A road robot's battery frame needs a member across each end, to join its rails and carry an axle module. It fits between side rails 920 mm apart, whose M10 screws arrive 25, 75 and 125 mm above its foot. From its middle, inner rails meet one face at ±240 mm and the module's 20 mm side plates meet the other at ±290, all with M10 threads at those three heights; each side plate also has an 8 mm dowel at height 50 and brings up to 2 kN m of bending. Deck and belly plate lie 150 mm apart on its top and foot, with M6 screws at ±112.5 and ±382.5, and grommets for 25 mm holes pass cables at ±80, ±125 and ±170, at heights 50 and 100. It works outdoors, and 120 are needed a year.

Every M10 joint uses the same three heights, so the section can do most of the work. I extrude it in 6063-T6, 40 × 150 mm, with an 18 mm high solid web at each height. Bolts across the member bear on solid metal and can't crush it. An 8.5 mm port along each web is tapped M10 at the ends.

A side plate's 2 kN m tries to open the joint at the foot. Pivoting about the top edge, the lowest screw takes 2,000,000 × 125 / 21,875 = 11 kN. The moment then twists the member over the 50 mm to the inner rail, at about 49 MPa in the 4 mm walls.

The top and foot are 8 mm thick to hold M6 threads. The cable holes lie in the 32 mm high hollows between webs and cut none of them. The bar is sawn to 920 mm, drilled, reamed and tapped in a jig, then anodised with its threads masked.

The model, in build123d:

```python
"""Cross member."""

from collections import defaultdict
from build123d import *

FRAME_W = 1000
RAIL_H, RAIL_W, RAIL_WALL, RAIL_CAP = 150, 40, 4, 8
RAIL_PORTS, RAIL_WEB = (25, 75, 125), 18  # screw ports above the rail's foot, each in a solid web
RAIL_VOIDS = (50, 100)  # heights at which cables cross a rail
INNER_Y = 240
CROSS_L = FRAME_W - 2 * RAIL_W
CROSS_SCREWS = (-382.5, -112.5, 112.5, 382.5)
CABLE_HOLE = 25
CROSS_LANES = (80, 125, 170)
MODULE_W = 600
PLATE_T = 20
MODULE_Y = MODULE_W / 2
PY = (0, 1, 0)
PZ = (0, 0, 1)
NZ = (0, 0, -1)
BOTH = (-1, 1)
PITCH = {3: 0.5, 4: 0.7, 5: 0.8, 6: 1, 8: 1.25, 10: 1.5, 12: 1.75}
CLEAR = {3: 3.4, 4: 4.5, 5: 5.5, 6: 6.6, 8: 9, 10: 11}
TAP_DRILL = {3: 2.5, 4: 3.3, 5: 4.2, 6: 5, 8: 6.8, 10: 8.5}


def outline(points, plane=Plane.XY, corner=fillet):
    """A sketch through (u, v) or (u, v, size of that corner's radius)."""
    if sum(a[0] * b[1] - b[0] * a[1] for a, b in zip(points, [*points[1:], points[0]])) < 0:
        points = points[::-1]
    with BuildSketch(plane) as sketch:
        Polygon(*[p[:2] for p in points], align=None)
        for u, v, size in [p for p in points if len(p) == 3]:
            corner(sketch.vertices().sort_by_distance((u, v, 0))[0], size)
    return sketch.sketch


def half_section(*points):
    """Half of a turned piece, through (r, z) or (r, z, chamfer)."""
    return outline(points, Plane.XZ, chamfer)


def drilled(at, along, d, depth, **more):
    return dict(at=list(at), along=list(along), d=d, depth=depth, **more)


def reamed(at, along, d, depth):
    return drilled(at, along, d - 0.25, depth + 1, ream=d)


def tapped(at, along, size, length, fine=None):
    """A thread of that length, drilled three pitches deeper."""
    pitch = fine or PITCH[size]
    return drilled(at, along, size - fine if fine else TAP_DRILL[size], length + 3 * pitch, tap=size, tap_depth=length, **({"pitch": fine} if fine else {}))


def drill(holes):
    """Cuts a table of holes, each with its drill's point, from the piece that is being built."""
    kinds = defaultdict(list)
    for h in holes:
        kinds[h.get("ream", h["d"]), h["depth"], h.get("tap", 0), h.get("tap_depth", 0), h.get("countersink", 0)].append(Plane(h["at"], z_dir=h["along"]))
    for (d, depth, tap, length, sink), planes in kinds.items():
        mouth = [(tap / 2, 0), (tap / 2, length), (d / 2, length)] if tap else [(sink / 2, 0), (d / 2, (sink - d) / 2)] if sink else [(d / 2, 0)]
        with BuildPart() as cutter:
            revolve(half_section((0, 0), *mouth, (d / 2, depth), (0, depth + 0.3 * d)), axis=Axis.Z)
        subtract(cutter.part, planes)


def subtract(shape, places):
    with Locations(*places):
        add(shape, mode=Mode.SUBTRACT)


def rail_section():
    """The frame's extrusion: three webs, which bear the bolts that cross them, each with a screw port and a drill line."""
    levels = [RAIL_CAP, *[z + s * RAIL_WEB / 2 for z in RAIL_PORTS for s in BOTH], RAIL_H - RAIL_CAP]
    with BuildSketch(Plane.YZ) as section:
        RectangleRounded(RAIL_W, RAIL_H, 1, align=(Align.CENTER, Align.MIN))
        for low, high in zip(levels[::2], levels[1::2]):
            with Locations((0, (low + high) / 2)):
                RectangleRounded(RAIL_W - 2 * RAIL_WALL, high - low, 2, mode=Mode.SUBTRACT)
        with Locations(*[(0, z) for z in RAIL_PORTS]):
            Circle(TAP_DRILL[10] / 2, mode=Mode.SUBTRACT)
            with GridLocations(RAIL_W, 0, 2, 1):
                RegularPolygon(1.2, 4, mode=Mode.SUBTRACT)
    return section.sketch


def skin_taps(places):
    return [tapped((x, 0, z), along, 6, RAIL_CAP + 2) for x in places for z, along in ((RAIL_H, NZ), (0, PZ))]


def across(x, z, d):
    return drilled((x, -RAIL_W / 2, z), PY, d, RAIL_W + 1)


def port_taps(length):
    return [tapped((s * length / 2, 0, z), (-s, 0, 0), 10, 28) for s in BOTH for z in RAIL_PORTS]


CROSS_WAYS = [(s * x, z) for s in BOTH for x in CROSS_LANES for z in RAIL_VOIDS]
CROSS_MEMBER_HOLES = [*skin_taps(CROSS_SCREWS), *port_taps(CROSS_L),
                      *[across(s * x, z, CLEAR[10]) for s in BOTH for x in (INNER_Y, MODULE_Y - PLATE_T / 2) for z in RAIL_PORTS],
                      *[across(x, z, CABLE_HOLE) for x, z in CROSS_WAYS],
                      *[reamed((s * (MODULE_Y - PLATE_T / 2), -RAIL_W / 2, RAIL_VOIDS[0]), PY, 8, RAIL_W + 1) for s in BOTH]]
length = CROSS_L
holes = CROSS_MEMBER_HOLES

with BuildPart() as part:
    extrude(rail_section(), length / 2, both=True)
    drill(holes)

result = part.part
```
